- Task: turns a motor encoder's glass disk with the motor shaft, at up to 3000 rpm.
- Datum: rear face of the rear bearing.
- Bearings: two of 10 x 15 x 4 mm, at 0 to 4 and 6.5 to 10.5 ahead of the datum. They are slid on by hand and bonded. The inner rings are 11.6 mm outside; the outer rings must stay free.
- Coupling: bore 6 mm, from 13 to 19 ahead, with an M3 set screw at 16.5. It must fix the shaft's angle.
- Disk: 39 x 1 mm, bore 8, its front face 2.3 behind the datum. It is nudged true under a microscope, then glued.
- A circuit board behind the datum comes within 11.8 mm of the axis.
- The coupling pushes with up to 9 N along and 18 N across.
- 20,000 a year.

The loads are small, so what counts is that the disk's seat runs true to the bearings. I turn both on one piece of stainless 303, which cuts cleanly and won't rust beside glass that must stay clean.

The journal is 9.98 mm, so the bearings slide on and leave room for adhesive. Behind it a shoulder of 11.4 mm, 0.5 thick, touches only the inner ring.

From there the hub widens to 19 mm. That gives the disk a broad flat seat and glue area, and passes the circuit board with 2.3 mm to spare. The spigot is 7.9 mm in the disk's 8 mm bore. That 0.1 of play is wanted: it is what the disk is centred in.

In front, the tail is 5.98 mm for the coupling. A flat 0.5 mm deep takes the set screw, so the shaft can't slip, and the disk's index can be set to it.

CAD program (build123d, mm):

```python
"""Encoder shaft. Carries the code disk, whose index is set to the flat when it is glued.

Z points to the rear. The datum, the rear face of the encoder's rear bearing, is at z = 26.5 (DECK_Z).
Sizes named ..._AT are measured from the motor's flange face.
"""

from build123d import *

LEAD = 0.5  # lead-in chamfers
BOND, SLIP = 0.02, 0.02  # play of a seat that is glued, and of one that is pushed together by hand
FRAME_AT, FRAME_LENGTH = 13, 121
REAR_BEARING, REAR_BEARING_AT = (20, 47, 14), 119  # the motor's own rear bearing, not the encoder's
ENCODER_BEARING = (10, 15, 4)
SPACER_L = 2.5
JOURNAL_END_AT = REAR_BEARING_AT + REAR_BEARING[2] + LEAD
TAIL_D, TAIL_L, FLAT_DEPTH, FLAT_L = 6, 6, 0.5, 5.5
REAR_AT = FRAME_AT + FRAME_LENGTH
REAR_T = 5
ENCODER_RECESS = 1
ENCODER_AT = REAR_AT + REAR_T - ENCODER_RECESS
DECK_Z = 26.5
HUB_STOP_T = 1
COUPLING_L = 18
COUPLING_AT = JOURNAL_END_AT  # the coupling's front end stops on the motor shaft's rear journal
HUB_SHOULDER_D, HUB_SHOULDER_T, HUB_D = 11.4, 0.5, 19
DISK_BORE = 8
DISK_T = 1
DISK_PLAY = 0.1
DETECTOR_T, SENSOR_H, SENSOR_GAP = 1, 0.9, 0.4
DISK_Z = DECK_Z + DETECTOR_T + SENSOR_H + SENSOR_GAP


def half_section(points):
    """A sketch to revolve about Z, through corners (r, z) or (r, z, radius)."""
    with BuildSketch() as outline:
        Polygon(*[p[:2] for p in points], align=None)
        if outline.faces()[0].normal_at().Z < 0:
            Polygon(*[p[:2] for p in points[::-1]], align=None, mode=Mode.REPLACE)
        for r, z, radius in (p for p in points if len(p) == 3):
            fillet(outline.vertices().sort_by_distance((r, z, 0))[0], radius)
    return Plane.XZ * outline.sketch


TAIL_R, FLAT_Y = (TAIL_D - SLIP) / 2, TAIL_D / 2 - FLAT_DEPTH
HUB_SEAT_Z = DECK_Z - 2 * ENCODER_BEARING[2] - SPACER_L
HUB_BOSS_Z = HUB_SEAT_Z - HUB_STOP_T
HUB_FRONT_Z = COUPLING_AT + COUPLING_L - TAIL_L - ENCODER_AT
HUB_JOURNAL_R, HUB_SPIGOT_R = (ENCODER_BEARING[0] - BOND) / 2, (DISK_BORE - DISK_PLAY) / 2
HUB_END_Z = DISK_Z + DISK_T + LEAD
HUB_FRONT = [(TAIL_R - 0.3, HUB_FRONT_Z), (TAIL_R, HUB_FRONT_Z + 0.3), (TAIL_R, HUB_BOSS_Z), (HUB_JOURNAL_R - LEAD, HUB_BOSS_Z), (HUB_JOURNAL_R, HUB_BOSS_Z + LEAD), (HUB_JOURNAL_R, DECK_Z),
             (HUB_SHOULDER_D / 2, DECK_Z), (HUB_SHOULDER_D / 2, DECK_Z + HUB_SHOULDER_T), (HUB_D / 2, DECK_Z + HUB_SHOULDER_T), (HUB_D / 2, DISK_Z)]
HUB_REAR = [(HUB_SPIGOT_R - 0.3, HUB_END_Z), (HUB_SPIGOT_R, HUB_END_Z - 0.3), (HUB_SPIGOT_R, DISK_Z), (HUB_D / 2, DISK_Z)]

with BuildPart() as shaft:
    revolve(half_section([(0, HUB_FRONT_Z)] + HUB_FRONT + HUB_REAR[-2::-1] + [(0, HUB_END_Z)]), Axis.Z)
    with Locations((0, FLAT_Y + TAIL_D / 2, HUB_FRONT_Z)):
        Box(TAIL_D, TAIL_D, 2 * FLAT_L, mode=Mode.SUBTRACT)

result = shaft.part
```
